- Lid and spring housing of a gas regulator, on the dry side. 1,200 a year.
- Datum: the top of a 58 mm support ring that stands 1.65 mm above the body's rim. The cap presses on it with 24 kN.
- Clamp nut: pushes down at +2.85 mm, outside 55.5 mm diameter; M68 thread around it.
- Backing plate: 41.7 mm across, top at +5 mm, to be guided and stopped 0.2 mm higher.
- Range spring 27 mm and spring plate 28.6 mm across, reaching +54.3 mm.
- Adjusting screw: stainless M10 × 1, 864 N upward. Its 14 mm collar must stop at +58 mm; a nut on it must stop at +71.35 mm after 7 mm of travel.
- Knob: 36.5 mm skirt bore, coming down to +53.35 mm.
- Vent plug: needs a 10 mm side hole at +34.85 mm, at least 6 mm deep.
- Panel, where one is used: has a 45.7 mm hole and rests on the cap's shoulder at +12.35 mm. Its nut needs an M45 × 1 thread from +14.85 to +25.35 mm.
- A hand leans on the knob with 30 N.

The cap is the nut for a stainless screw under 864 N, and stainless running in stainless may gall. Brass avoids that and cuts fast, so the cap is turned from a brass slug and nickel plated. The M10 × 1 thread is 13.3 mm long.

A 64 mm flange, 4 mm thick, takes the clamp. A recess 1.15 mm deep centres it on the support ring and leaves 0.5 mm to the body's rim, so all the force goes to the ring. Over the recess the flange is 2.85 mm thick: 24,000 / (π × 55.5 × 2.85) = 48 MPa in shear.

The bore steps from 42 mm, which guides and stops the backing plate, to 29 mm for the spring. Its ceiling stops the screw's collar; the neck's top stops the nut at full pressure.

The neck is 34 mm across, 1.25 mm a side inside the mouth of the knob's skirt. Its 2.5 mm wall carries 864 / 247 mm² = 3.5 MPa. An M45 × 1 thread runs round the barrel.

The model, in build123d:

```python
"""Cap. The flange's underside lies on z = 0, and the brief's datum at z = 1.15.
Heights such as CAP_TOP and VENT_Z count from the regulator body's base, 45.5 below the flange's underside."""

import math
from build123d import *

DRILL_POINT = 140
FOIL = 0.15
RIM_D = 64
LAND_Z = 43.5
LAND_D = 58
OVERTRAVEL = 0.2
SUPPORT_H = 3
RETURNS = 2
RETURN_T = 0.5
RETURN_H = 2
RETURN_ROOM = 42
BACKING_FLANGE = 2.5
BOSS_H = 1.5
PLATE_T = 3
DIMPLE_D = 6
SPRING_L = 49.8
SCREW_D = 10
SCREW_BALL = 5
COLLAR_Z = (2, 4.5)
CAP_FLANGE_Z, CAP_RING_D, CAP_RING_Z, CAP_D, CAP_SHOULDER_Z = (45.5, 49.5), 55, 59, 43.7, 90
PANEL_D, PANEL_PITCH, PANEL_DEEP, PANEL_ROOT, PANEL_Z = 45, 1, 0.6, 0.15, (61.5, 72)  # M45x1, for a panel hole of 45.7
CAP_NECK_D, CAP_NECK_Z, CAP_TOP, CAP_BORE = 34, 93, 118, 29
VENT_Z = 81.5
VENT_D = 10
SUPPORT_Z = LAND_Z + FOIL
RETURN_Z = SUPPORT_Z + SUPPORT_H
CAP_Z = CAP_FLANGE_Z[0]
SPRING_Z = SUPPORT_Z + BOSS_H + PLATE_T
BACKING_H = SUPPORT_H + RETURN_H + (RETURNS - 1) * RETURN_T + BACKING_FLANGE
DIMPLE_DEEP = DIMPLE_D / 2 / math.tan(math.radians(DRILL_POINT / 2))
SCREW_Z = SPRING_Z + SPRING_L + PLATE_T - DIMPLE_DEEP + SCREW_BALL / math.sin(math.radians(DRILL_POINT / 2)) - SCREW_BALL
CAP_CEILING = SCREW_Z + COLLAR_Z[1]


def half_section(*corners):
    """Half section of a round piece, from (diameter, height) corners."""
    with BuildSketch(Plane.XZ) as section:
        Polygon(*[(d / 2, z) for d, z in corners], align=None)
    return section.sketch


def disc(d, z0, z1, mode=Mode.ADD):
    with Locations((0, 0, (z0 + z1) / 2)):
        Cylinder(d / 2, abs(z1 - z0), mode=mode)


def bore(d, z0, z1):
    disc(d, z0, z1, Mode.SUBTRACT)


def rim(piece, d, z):
    """The round edge of diameter d at height z."""
    circles = piece.edges().filter_by(GeomType.CIRCLE)
    return [e for e in circles if abs(2 * e.radius - d) < 0.01 and (e.arc_center - Vector(0, 0, z)).length < 0.01]


def plain_cap():
    """The cap before its panel thread is cut."""
    with BuildPart() as cap:
        with Locations((0, 0, -CAP_Z)):
            section = Pos(0, 0, -CAP_Z) * half_section(
                (0, CAP_RING_Z), (CAP_D, CAP_RING_Z), (CAP_D, CAP_SHOULDER_Z), (CAP_NECK_D, CAP_NECK_Z),
                (CAP_NECK_D, CAP_TOP), (0, CAP_TOP))
            disc(RIM_D, *CAP_FLANGE_Z)
            disc(CAP_RING_D, CAP_FLANGE_Z[1], CAP_RING_Z)
            revolve(section, Axis.Z)
            disc(PANEL_D, *PANEL_Z)
            bore(LAND_D + 0.1, CAP_Z, RETURN_Z)
            bore(RETURN_ROOM, CAP_Z, SUPPORT_Z + BACKING_H + OVERTRAVEL)  # its ceiling stops the backing plate if the seat gives
            bore(CAP_BORE, CAP_Z, CAP_CEILING)
            bore(SCREW_D, CAP_CEILING, CAP_TOP)
        chamfer(rim(cap, CAP_RING_D, CAP_RING_Z - CAP_Z) + rim(cap, CAP_NECK_D, CAP_TOP - CAP_Z), 1)
        with Locations(Location((0, 0, VENT_Z - CAP_Z), (90, 0, 0))):
            bore(VENT_D, 0, CAP_D)
    return cap.part


root, over = PANEL_D - 2 * PANEL_DEEP, PANEL_D + 0.1
mouth = PANEL_ROOT + (over - root) * math.tan(math.radians(30))
with BuildPart() as groove:
    with BuildLine() as turn:
        Helix(PANEL_PITCH, PANEL_PITCH, PANEL_D / 2)
    sweep(half_section((root, -PANEL_ROOT / 2), (over, -mouth / 2), (over, mouth / 2), (root, PANEL_ROOT / 2)),
          turn.line, is_frenet=True)
turns = math.ceil((PANEL_Z[1] - PANEL_Z[0]) / PANEL_PITCH) + 1
with BuildPart() as cap:
    add(plain_cap())
    for k in range(turns):
        add(Pos(0, 0, PANEL_Z[1] - CAP_Z - k * PANEL_PITCH) * groove.part, mode=Mode.SUBTRACT)

result = cap.part
```
